Between a robot's torso skin and its turning neck there is a gap, through which the neck drive shows. A fixed cover must close it: 100 a year.

Datum: the neck drive's axis, at the upper face of the frame's top plate; y to the rear, z up.
- Torso skin: oval opening 112 mm wide and 136 long, centred at y = −20. The cover passes through it without touching.
- The turning neck starts at z = 78, about 90 mm wide and 85 long.
- The drive stands on the datum: 46 mm square with 14 mm corner radii, up to z = 47. Above that a bracket turns with the neck and sweeps a radius of 38 mm.
- The plate has M3 threads at x = ±33, y = 0.
- It goes on from above after the torso is closed, and must come off the same way.
- It only has to bear a hand's touch.

The screws must be driven from above, past the cover's own wall, so two posts carry them. Each is 10 mm across and stands on the plate at x = ±33, which leaves 5 mm to the drive. They end at z = 42, because the bracket sweeps over them from 47.

A 6.5 mm well in each post leads the screw and its driver down to a 4 mm floor. Ribs 2.4 mm thick tie the posts to the wall, so a push on the cover goes into the screws.

The cover itself is a 2 mm shell that flares from the neck's outline down to the torso's. Its skirt stands inside the oval opening with 0.4 mm all round and reaches down to z = 9, under the torso's skin, so no slit shows. At the top it ends at z = 77, 1 mm under the turning neck.

With 100 a year and this free shape, PA12 printed from powder and painted is the plain choice.

The part in build123d (millimetres):

```python
"""Neck base. z = 0 is the floor under the robot; the brief's datum lies at z = 1166 (DECK_Z)."""

from bisect import bisect_left
from functools import cache
from itertools import accumulate
from build123d import *

CLEARANCE = {2: 2.4, 2.5: 2.9, 3: 3.4, 4: 4.5, 5: 5.5, 6: 6.6, 8: 9}
TOP_Z = 1160
TOP_T = 6
DECK_Z = TOP_Z + TOP_T
TORSO = [
    (885, (28, -78), (56, -76), (63, -69), (68, -58), (70, -53), (70, -10), (69, 30), (58, 54), (24, 57)),
    (885, (35, -97), (70, -95), (80, -86), (86, -70), (87, -65), (85, -10), (85, 39), (71, 66), (30, 69)),
    (903, (38, -111), (80, -108), (91, -100), (101, -84), (102, -79), (94, -14), (98, 46), (84, 77), (34, 80)),
    (932, (38, -114), (81, -111), (93, -102), (105, -83), (106, -78), (95, -16), (100, 47), (86, 79), (34, 82)),
    (990, (38, -121), (83, -118), (96, -107), (111, -80), (113, -75), (101, -18), (107, 48), (91, 83), (36, 86)),
    (1050, (38, -129), (85, -126), (100, -110), (124, -62), (127, -56), (123, -16), (122, 48), (101, 85), (38, 89)),
    (1094, (38, -133), (86, -129), (102, -110), (131, -64), (136, -52), (135, -12), (133, 46), (105, 85), (38, 90)),
    (1102, (38, -136), (86, -131), (103, -111), (131, -64), (136, -52), (135, -12), (133, 45), (105, 84), (38, 89)),
    (1110, (38, -131), (86, -126), (102, -107), (131, -63), (136, -51), (135, -11), (133, 44), (104, 83), (38, 88)),
    (1150, (36, -112), (83, -104), (100, -86), (124, -54), (131, -40), (134, -6), (129, 36), (100, 70), (36, 77)),
    (1182, (32, -90), (75, -77), (90, -60), (103, -41), (108, -28), (112, -3), (108, 24), (85, 54), (32, 62)),
    (1203, (26, -52), (61, -43), (73, -32), (81, -22), (85, -14), (87, 1), (85, 14), (67, 36), (26, 44)),
    (1209, (14, -24), (34, -20), (43, -15), (49, -10), (52, -6), (54, 1), (52, 7), (38, 17), (14, 21)),
]
BOSS_D, WELL_D = 10, 6.5
NECK_HOLE, NECK_HOLE_Y = (56, 68), -20  # half axes and middle of the neck line
NECK_WALL = 2
NECK_FOOT = [
    (1171, (26, -106), (54, -88), (68, -52), (70, -14), (63, 25), (49, 49), (22, 59)),
    (1180, (23, -90), (50, -80), (65, -50), (68, -14), (61, 24), (47, 47), (21, 57)),
    (1190, (20, -67), (44, -62), (61, -43), (66, -13), (59, 23), (45, 45), (20, 55)),
    (1200, (18, -54), (37, -47), (55, -33), (63, -9), (56, 22), (42, 41), (19, 49)),
    (1211, (17, -48), (33, -37), (47, -22), (53, -3), (48, 19), (35, 35), (18, 45)),
    (1226, (17, -44), (32, -33), (43, -18), (47, 0), (44, 17), (32, 32), (17, 43)),
    (1243, (17, -43), (32, -32), (43, -17), (46, 0), (43, 17), (32, 32), (17, 43)),
]
NECK_SKIRT_Z, NECK_POST_X, NECK_POST_TOP = 1175, 33, 1208
NECK = [
    (1244, (17, -43), (32, -32), (43, -17), (46, 0), (43, 17), (32, 32), (17, 43)),
    (1258, (16, -42), (32, -32), (42, -17), (44, 0), (42, 17), (32, 32), (16, 42)),
    (1274, (16, -40), (32, -32), (40, -17), (42, 0), (41, 20), (33, 35), (16, 43)),
    (1294, (17, -40), (35, -35), (40, -16), (41, 4), (42, 28), (38, 49), (17, 52)),
    (1316, (17, -34), (34, -30), (39, -13), (40, 4), (40, 23), (35, 41), (17, 44)),
    (1331, (14, -19), (29, -17), (35, -7), (36, 4), (35, 15), (29, 26), (14, 28)),
    (1335, (8, -6), (18, -5), (22, -1), (23, 4), (22, 9), (18, 13), (8, 14)),
]
HEAD = [
    (1268, (5, -64), (10, -62), (14, -57), (17, -48), (18, -30), (16, -12), (11, -6), (5, -5)),
    (1270, (9, -74), (19, -71), (26, -62), (31, -46), (34, -20), (32, 6), (23, 18), (9, 20)),
    (1291, (16, -84), (34, -79), (44, -66), (50, -45), (53, -10), (50, 26), (36, 46), (14, 50)),
    (1320, (22, -88), (47, -83), (58, -68), (63, -42), (64, -4), (59, 37), (42, 59), (17, 64)),
    (1350, (24, -89), (54, -84), (64, -68), (68, -40), (69, 0), (64, 43), (46, 68), (19, 74)),
    (1385, (25, -88), (57, -83), (66, -67), (69, -40), (69, 0), (64, 43), (46, 68), (19, 74)),
    (1412, (24, -83), (54, -78), (63, -63), (66, -38), (66, 0), (62, 41), (45, 66), (18, 71)),
    (1434, (20, -66), (43, -62), (52, -50), (55, -31), (56, -2), (52, 31), (38, 51), (15, 55)),
    (1443, (12, -42), (25, -39), (31, -32), (34, -20), (34, -3), (31, 15), (23, 28), (9, 30)),
    (1445, (4, -18), (9, -17), (12, -14), (13, -10), (13, -4), (12, 2), (8, 7), (3, 8)),
]


def rods(places, d, length):
    """Cylinders that run from each place along its -z."""
    return [place * Pos(0, 0, -length) * Solid.make_cylinder(d / 2, length) for place in places]


def block(x, y, z):
    return Pos(min(x), min(y), min(z)) * Solid.make_box(*(abs(b - a) for a, b in (x, y, z)))


def smoothed(rows, steps, closed=False):
    """Points on the cubic B-spline that the rows control; an open one starts and ends on its first and last row."""
    beyond = lambda a, b: [2 * p - q for p, q in zip(a, b)]
    rows = [rows[-1], *rows, *rows[:2]] if closed else [beyond(rows[0], rows[1]), *rows, beyond(rows[-1], rows[-2])]
    spans = len(rows) - 3
    out = []
    for i in range(spans * steps + (not closed)):
        k = min(i // steps, spans - 1)
        t = i / steps - k
        weights = ((1 - t) ** 3, 3 * t**3 - 6 * t * t + 4, -3 * t**3 + 3 * t * t + 3 * t + 1, t**3)
        out.append([sum(w * v for w, v in zip(weights, column)) / 6 for column in zip(*rows[k : k + 4])])
    return out


def evened(rows, count):
    """So many rows at even steps along that B-spline; a loft through uneven ones bulges."""
    fine = smoothed(rows, 24)
    run = [0, *accumulate(max(abs(q - p) for p, q in zip(a, b)) for a, b in zip(fine, fine[1:]))]
    return [fine[min(bisect_left(run, run[-1] * k / (count - 1)), len(fine) - 1)] for k in range(count)]


def inset(rings, wall, shifts=(0, 0)):
    """The rings of a skin moved inward by the wall. The end rings stay flat, and move inward along the body by the shifts."""
    last, out = len(rings) - 1, []
    for i, loop in enumerate(rings):
        middle = sum(loop, Vector()) / len(loop)
        onward = (loop[0] - middle).cross(loop[len(loop) // 4] - middle).normalized()
        moved = []
        for k, point in enumerate(loop):
            along = onward if i in (0, last) else rings[i + 1][k] - rings[i - 1][k]
            moved.append(point + along.cross(loop[(k + 1) % len(loop)] - loop[k - 1]).normalized() * wall + onward * {0: shifts[0], last: -shifts[1]}.get(i, 0))
        out.append(moved)
    return out


def lofted(rings):
    """A solid through rings of points, which run anticlockwise about the way from the first ring to the last."""
    count, wires = len(rings[0]), []
    quarter = count // 4
    for loop in rings:
        way = lambda k: (8 * (loop[(k + 1) % count] - loop[k - 1]) - (loop[(k + 2) % count] - loop[k - 2])) / 12
        wires.append(Wire([Edge.make_spline((loop * 2)[k : k + quarter + 1], [way(k), way(k + quarter)], parameters=list(range(quarter + 1)), scale=False) for k in range(0, count, quarter)]))
    return Solid.make_loft(wires)


def hull_rings(rows):
    net = evened([[z, *(v for point in half for v in point)] for z, *half in rows], 3 * len(rows))
    halves = [(z, list(zip(flat[::2], flat[1::2]))) for z, *flat in net]
    return [[Vector(x, y, z) for x, y in smoothed([(-x, y) for x, y in half[::-1]] + half, 2, closed=True)] for z, half in halves]


@cache
def hull(name, wall=0):
    """The skin, or with a wall the room inside it, which runs past an open end."""
    rows, ends = {"torso": (TORSO, (wall, wall)), "neck foot": (NECK_FOOT, (-1, -1)), "neck": (NECK, (-1, wall)), "head": (HEAD, (wall, wall))}[name]
    return lofted(inset(hull_rings(rows), wall, ends) if wall else hull_rings(rows))


def both(x, y):
    return [(-x, y), (x, y)]


def on(points, z):
    return [Pos(x, y, z) for x, y in points]


def wells(places, d=3, floor=6, depth=120):
    """A sunk seat for each screw's head, and the hole under it."""
    return rods([p * Pos(0, 0, depth) for p in places], WELL_D, depth) + rods(places, CLEARANCE[d], floor)


def neck_line(gap):
    """All that stands over the torso's neck opening, less the gap."""
    with BuildPart(mode=Mode.PRIVATE) as prism:
        with BuildSketch(Plane((0, NECK_HOLE_Y, NECK_SKIRT_Z))):
            Ellipse(NECK_HOLE[0] - gap, NECK_HOLE[1] - gap)
        extrude(amount=100)
    return prism.part


posts = both(NECK_POST_X, 0)
with BuildPart() as base:
    add(hull("neck foot") & neck_line(0.4))
    ribs = [block((x, 2 * x), (-1.2, 1.2), (NECK_SKIRT_Z + 1, NECK_POST_TOP - 2)) for x, _ in posts]
    add((hull("neck foot", NECK_WALL) & Pos(0, 0, -1) * neck_line(0.4 + NECK_WALL)).cut(*ribs), mode=Mode.SUBTRACT)
    add(rods(on(posts, NECK_POST_TOP), BOSS_D, NECK_POST_TOP - DECK_Z))
    add(wells(on(posts, DECK_Z + 4), floor=4, depth=NECK_POST_TOP - DECK_Z - 4), mode=Mode.SUBTRACT)

result = base.part
```
